A rotary table's 230 V servo sits in flood coolant and needs a housing that also carries its connectors. This part forms the top, back and underside. Measure back and up from the worm's axis, and out from the gear case's outer face.

- **Gear case:** top at 73 mm up, underside at -58, back at 125; 40 mm thick.
- **Motor:** 80 mm square, 130 mm long, axis 74 mm back at height 0; its leads rise to 50 mm.
- **End sheet:** a welded angle closes the front, 27 mm back, and the far end, 136 mm out.
- **Connectors:** two M23 sockets with M20 threads and 24 mm nuts, facing back; two M12 glands for leads from above; an M4 earth stud.
- **Room:** machine table at -72 mm, air valve at 97 mm up, 180 mm back with sockets.
- **Rules:** EN 60204-1; water that gets in must drain.
- **Volume:** 300 a year.

Three sides in one piece make a U-shaped channel: 1.5 mm DC01, laser-cut with all its holes, bent twice with an inside radius of one thickness, and painted. At 300 a year this needs no press tool.

- **Joint to the case:** the channel laps 14 mm over the gear case. Two M4 screws on top and two at the back hold it, and sealant beds the lap there against coolant. The underside hangs 0.5 mm below the case and stays unsealed, but this slit is no sure drain: paint and a bend 0.5 mm out can shut it, and so thin a gap holds water. Water therefore drains through two 8 mm holes in the underside, 76 mm back, at 20 and 116 mm out. They open 12 mm above the machine table.
- **Height:** the top lies 33 mm above the motor's body, which gives room for leads and wiring.
- **Sockets:** 20.4 mm holes, 57 mm up. Their 24 mm nuts then clear the motor's top at 40 mm, and the wires pass over it. At 36 mm apart, the two 26 mm bodies have 10 mm between them.
- **Glands:** two 12.4 mm holes in the top, where the leads come down.
- **Earth:** a 4.5 mm hole in the top for the stud, which needs bare metal under it. It bonds the sheet to the protective conductor.

CAD program (OpenSCAD, mm):

```openscad
// Guard. x runs back and y up from the worm's axis.
// z runs out from the rotary table's middle plane: the gear case's outer face is at z = 162 (MOTOR_Y).

$fn = 96;

WIDTH = 244;
DEPTH = 205;
SIDE = WIDTH / 2;
CLEAR_4 = 4.5;
WORM_X = -80;
CASE_T = 40;
CASE_U = [-56, DEPTH + WORM_X];
CASE_V = [-58, 73];
MOTOR_Y = SIDE + CASE_T;
MOTOR_L = 130;
SHEET = 1.5;
GUARD_U = 27;
GUARD_Y = [MOTOR_Y - 14, MOTOR_Y + MOTOR_L + 6];
GUARD_SCREW_Y = MOTOR_Y - 7;
GUARD_TOP = [58, 110];
GUARD_BACK = [-30, 30];
SOCKET_V = 57;
SOCKET_Y = [214, 250];
SOCKET_D = 20;
GUARD_V = [CASE_V[0] - 0.5, CASE_V[1]];
GLAND_U = 48;
GLAND_Y = [207, 237];
GLAND_D = 12.4;
EARTH_AT = [108, 186];
DRAIN_U = 76;
DRAIN_Y = [MOTOR_Y + 20, MOTOR_Y + 116];
DRAIN_D = 8;

module rounded_rect(size, r) {
    translate([r, r])
        offset(r = r)
            square([size[0] - 2 * r, size[1] - 2 * r]);
}

module outline(grow) {
    translate([0, GUARD_V[0] - grow])
        rounded_rect([CASE_U[1] + grow, GUARD_V[1] - GUARD_V[0] + 2 * grow], SHEET + grow);
}

module channel() {
    difference() {
        outline(SHEET);
        outline(0);
        // open side
        translate([-1, GUARD_V[0] - SHEET - 1])
            square([GUARD_U - SHEET + 1, GUARD_V[1] - GUARD_V[0] + 2 * SHEET + 2]);
    }
}

// hole through the top wall, along y
module top_hole(u, y, d) {
    translate([u, CASE_V[1] + SHEET / 2, y])
        rotate([-90, 0, 0])
            cylinder(d = d, h = 3 * SHEET, center = true);
}

// hole through the underside, along y
module bottom_hole(u, y, d) {
    translate([u, GUARD_V[0] - SHEET / 2, y])
        rotate([-90, 0, 0])
            cylinder(d = d, h = 3 * SHEET, center = true);
}

// hole through the back wall, along x
module back_hole(v, y, d) {
    translate([CASE_U[1] + SHEET / 2, v, y])
        rotate([0, 90, 0])
            cylinder(d = d, h = 3 * SHEET, center = true);
}

module guard() {
    difference() {
        translate([0, 0, GUARD_Y[0]])
            linear_extrude(GUARD_Y[1] + SHEET - GUARD_Y[0])
                channel();
        for (u = GUARD_TOP) top_hole(u, GUARD_SCREW_Y, CLEAR_4);
        for (v = GUARD_BACK) back_hole(v, GUARD_SCREW_Y, CLEAR_4);
        for (y = SOCKET_Y) back_hole(SOCKET_V, y, SOCKET_D + 0.4);
        for (y = GLAND_Y) top_hole(GLAND_U, y, GLAND_D);
        top_hole(EARTH_AT[0], EARTH_AT[1], CLEAR_4);
        // water drains here: the slit under the gear case can close
        for (y = DRAIN_Y) bottom_hole(DRAIN_U, y, DRAIN_D);
    }
}

guard();
```
